- Drives the toothed belt on one side of a pool robot.
- Datum: distance outward from the robot's middle, along the motor shaft.
- The belt is T10, 24 mm wide, at 173.5 to 197.5. It drives wheels of 16 teeth, which should turn at 42 rpm when the shaft turns at 48.
- A ball bearing, 32 mm across outside, sits on a fixed stub at 182 to 189. Its outer ring turns with the pulley and carries the belt's pull, up to 139 N.
- A steel hexagon, 14 mm across flats, is fixed to the shaft at 193 to 204.5 and brings up to 3.1 N m. The shaft is 8 mm across and must not carry side load.
- The stub's foot is 28.4 mm across at 160.5; ribs on the frame round it reach out to 169.5; a cover's rib lies at 209.
- Wet, with fine grit. 40,000 a year.

The speeds ask for 16 × 42/48 = 14 teeth. That also leaves room for the bearing inside: between its seat and the roots of the teeth there are 2.5 mm of wall. With 12 teeth the roots would cut into the bearing.

So the pulley is a cup, moulded in acetal, which runs well against a wet belt. The seat is 31.75 mm across, a press fit of 0.25 on the ring that turns. It stretches the plastic by 0.8 %, which acetal bears. The pool calls for that much: soaked acetal swells by about 0.2 %, here 0.06 mm, and 10 °C of warmth widens the seat by 0.03 mm more than the steel. Together that is 0.09 mm, which leaves a press fit of 0.16. One of 0.08 would be used up, and the ring would come loose and wear its seat. The bearing lies under the belt's middle, so the pull doesn't tilt the cup. A shoulder leaves 0.8 mm of end room. With that used up, the cup's inner end, at 171, clears the frame's ribs by 0.7 mm. Cup and frame may each be 0.1 mm off and the bearing 0.12 mm narrow, together 0.32 mm, so at least 0.38 mm is left. That is why the flange is only 2 mm thick: with 2.5 mm the cup would clear the ribs by 0.2 mm, and could rub on them.

Beyond a 2.5 mm web a boss takes the steel hexagon with 0.1 mm of play. It passes torque but no side load to the shaft. Seven ribs tie the boss to the toothed rim.

A flange, 52 mm across, keeps the belt from running inward. The mould parts in that flange: one half forms the teeth and hexagon, the other the bearing's seat.

The model, in build123d:

```python
"""Drive pulley. A cup that runs on the bearing inside its teeth."""

import math
from build123d import *

WALL = 2.5
THICK_WALL = 3.0
DRAFT = 1.0
LOW_DRAFT = 0.6  # cores, ribs and posts
TEETH_FROM = 173
TEETH_TO = 198
PITCH = 10
PULLEY_TEETH = 14
RIM_DEPTH = 5
TRACK_LAND = 0.93
PULLEY_FLANGE_R = 26
PULLEY_FLANGE_THICK = 2  # thinner than WALL, to clear the frame's ribs
DRIVE_HUB_FLATS = 14
BEARING = (20, 32, 7)
PULLEY_GRIP = 0.25  # water and warmth take 0.09 of it
BEARING_PLAY = 0.8
BEARING_FROM, DRIVE_HUB_FROM = (TEETH_FROM + TEETH_TO - BEARING[2]) / 2, 193  # the bearing lies under the track's middle
BEARING_TO = BEARING_FROM + BEARING[2]
SHAFT_D = 8
DRIVE_SHAFT_END = 201.5
X = Vector(1, 0, 0)
Z = Vector(0, 0, 1)


def slope(length, draft=LOW_DRAFT):
    return length * math.tan(math.radians(draft))


def peg(at, way, d, length, draft=LOW_DRAFT):
    """A boss or hole that starts at d across and narrows along way."""
    plane = Plane(origin=at, z_dir=way)
    return Solid.make_cone(d / 2, d / 2 - slope(length, draft), length, plane) if draft else Solid.make_cylinder(d / 2, length, plane)


def pad(at, way, along, length, width, height, radius=0.0, draft=LOW_DRAFT):
    """A rib, pad or pocket of length x width that narrows along way."""
    plane, wires = Plane(origin=at, x_dir=along, z_dir=way), []
    for rise in (0, height):
        less = slope(rise, draft)
        wire = Wire.make_rect(length - 2 * less, width - 2 * less)
        wires.append((plane.offset(rise)).location * (wire.fillet_2d(radius - less, wire.vertices()) if radius else wire))
    return Solid.make_loft(wires, ruled=True)


def turned(*outline):
    with BuildPart() as part:
        with BuildSketch(Plane.XZ):
            Polygon(*outline, align=None)
        revolve(axis=Axis.Z)
    return part.part


def between(*polygons):
    return Solid.make_loft([Wire.make_polygon(points) for points in polygons], ruled=True)


def polar(radius, angle, z=0.0):
    return Vector(radius * math.cos(math.radians(angle)), radius * math.sin(math.radians(angle)), z)


def around(solid, count, first=0.0):
    return [Rot(0, 0, first + k * 360 / count) * solid for k in range(count)]


def spokes(count, inner, outer, z, height, thick=1.6, first=0.0):
    """Radial ribs that stand on z; they hang from it if height is negative."""
    return around(pad(((inner + outer) / 2, 0, z), Z * math.copysign(1, height), X, outer - inner, thick, abs(height)), count, first)


def hexagon(flats, start, end, draft=0.0):
    """A six-sided boss or pocket along z that narrows toward its end."""
    return between(*([polar(across / math.sqrt(3), a, z) for a in range(0, 360, 60)]
                     for across, z in ((flats, start), (flats - 2 * slope(abs(end - start), draft), end))))


def pitch_r(teeth):
    return teeth * PITCH / (2 * math.pi)


def toothed_rim(teeth, end):
    """A ring with gaps for T10 teeth, the first toward +x."""
    tip = pitch_r(teeth) - TRACK_LAND
    with BuildPart() as rim:
        add(peg((0, 0, TEETH_FROM), Z, 2 * tip, end - TEETH_FROM, 0.5))
        gap = between(*([(tip + 0.5, -3.5 - more, z), (tip + 0.5, 3.5 + more, z), (tip - 2.8 - more, 2.2 + more / 2, z), (tip - 2.8 - more, -2.2 - more / 2, z)]
                        for z, more in ((TEETH_FROM, 0), (end, slope(end - TEETH_FROM)))))
        add([*around(gap, teeth), peg((0, 0, end), -Z, 2 * (tip - RIM_DEPTH), end - TEETH_FROM, DRAFT)], mode=Mode.SUBTRACT)
    return rim.part


start, web, end = TEETH_FROM - PULLEY_FLANGE_THICK, DRIVE_HUB_FROM - WALL, DRIVE_SHAFT_END + THICK_WALL
seat, shoulder, boss = (BEARING[1] - PULLEY_GRIP) / 2, BEARING_TO + BEARING_PLAY, DRIVE_HUB_FLATS / 2 + THICK_WALL
with BuildPart() as pulley:
    with BuildSketch(Plane.XZ):
        Polygon((0, start), (PULLEY_FLANGE_R, start), (PULLEY_FLANGE_R, TEETH_FROM - 0.8), (PULLEY_FLANGE_R - 2, TEETH_FROM), (seat + 1, TEETH_FROM),
                (seat + 1, DRIVE_HUB_FROM), (boss + 0.15, DRIVE_HUB_FROM), (boss, end), (0, end), align=None)
    revolve(axis=Axis.Z)
    add([toothed_rim(PULLEY_TEETH, TEETH_TO), *spokes(7, boss - 1, pitch_r(PULLEY_TEETH) - 4.5, DRIVE_HUB_FROM - 1, TEETH_TO - DRIVE_HUB_FROM, 1.6, 180 / 7)])
    add(turned((0, start), (seat + 1, start), (seat + 0.45, start + 0.6), (seat + 0.3, BEARING_FROM - 0.8), (seat, BEARING_FROM), (seat, shoulder),
               (seat - 1.3, shoulder), (seat - 1.5, web), (SHAFT_D / 2 + 0.5, web), (SHAFT_D / 2 + 0.4, DRIVE_HUB_FROM), (0, DRIVE_HUB_FROM)), mode=Mode.SUBTRACT)
    add([hexagon(DRIVE_HUB_FLATS + 0.1, DRIVE_HUB_FROM, end, -0.5), hexagon(DRIVE_HUB_FLATS + 1.3, end, end - 0.6, 45)], mode=Mode.SUBTRACT)

result = pulley.part
```
